Job: carry the pull of an adjustable link into a latch lever. The lever has two cheeks 21 mm apart and a pin of 18.82 to 18.95 mm. That pin's centre is the datum. Beyond it, away from the link, there is 20 mm of free room.

On the link's side a turning body has a 25 mm boss, tapped 5/8-11 right-hand. In service the boss lies between 105–130 mm and 135–160 mm from the datum and must always be filled. A facing rod's tip comes as near as 173 mm. A jam nut 13.9 mm high runs on the same thread, on the lever's side of the boss. During setting up, the boss's near face may come in to 62 mm, with the nut ahead of it.

Make 5,000 a year for 15.6 kN working pull, 56 kN minimum breaking load, and a muddy, wet, greased life.

An eye and shank in one piece avoid a joint in the load path. I drop forge it in C45, which is not welded here and wears better than mild steel on the bare pin. The shank is then turned and threaded, and the eye drilled.

The head is a 34 mm ball with two flats 19 mm apart. It leaves 1 mm at each cheek and 3 mm beyond, and the ball shape releases from the die. A 19.1 mm bore gives 0.15 to 0.28 mm of play. About 124 mm² remains on each side of it: 56,000 / 248 = 226 MPa.

The tip is 165 mm from the pin centre, between the boss's 160 mm and the facing rod's 173 mm. The thread is 136 mm long and ends 29 mm from the centre. With the boss at 62 mm the nut reaches 48 mm, so it still has room to back off.

An 18 mm neck tapers to the 15.875 mm shank. The thread is the weakest section, at 384 MPa under 56 kN, against about 580 MPa for C45.

The model, in CadQuery:

```python
"""Eye bolt."""

import math

import cadquery as cq

ROD_D = 15.875
TIP_CHAMFER = 1.6
HOLE_BREAK = 0.4
EYE_D, EYE_T, EYE_EDGE_R = 34, 19, 1.5
EYE_BORE = 19.1  # runs on the truck's 3/4 inch clevis pin, ASME B18.8.1 (18.82 to 18.95)
NECK_D, NECK_L, NECK_R, NECK_TAPER = 18, 22, 3, 3
EYE_L = 165


def eye_blank(length):
    """A ball with two flats on a round shank."""
    # centre of the neck fillet, tangent to the shank and the ball
    fillet_y = NECK_D / 2 + NECK_R
    fillet_x = -math.sqrt((EYE_D / 2 + NECK_R) ** 2 - fillet_y**2)
    ratio = (EYE_D / 2) / (EYE_D / 2 + NECK_R)
    return (
        cq.Workplane("XY")
        .moveTo(-length, 0)
        .lineTo(-length, NECK_D / 2)
        .lineTo(fillet_x, NECK_D / 2)
        .tangentArcPoint((fillet_x * ratio, fillet_y * ratio), relative=False)
        .threePointArc((0, EYE_D / 2), (EYE_D / 2, 0))
        .close()
        .revolve(360, (0, 0, 0), (1, 0, 0))
        .intersect(cq.Workplane("XY").box(2 * EYE_D, 2 * EYE_D, EYE_T))
        .faces("|Z")
        .edges()
        .fillet(EYE_EDGE_R)
    )


rod = (
    cq.Workplane("XY")
    .polyline([
        (-EYE_L, 0), (-NECK_L, 0), (-NECK_L, NECK_D / 2), (-NECK_L - NECK_TAPER, ROD_D / 2),
        (TIP_CHAMFER - EYE_L, ROD_D / 2), (-EYE_L, ROD_D / 2 - TIP_CHAMFER),
    ])
    .close()
    .revolve(360, (0, 0, 0), (1, 0, 0))
)

bolt = eye_blank(NECK_L).union(rod)
for flat in (">Z", "<Z"):
    bolt = (
        bolt.faces(flat)
        .workplane(origin=(0, 0, 0))
        .cskHole(EYE_BORE, EYE_BORE + 2 * HOLE_BREAK, 90, depth=EYE_T / 2)
    )

result = bolt
```
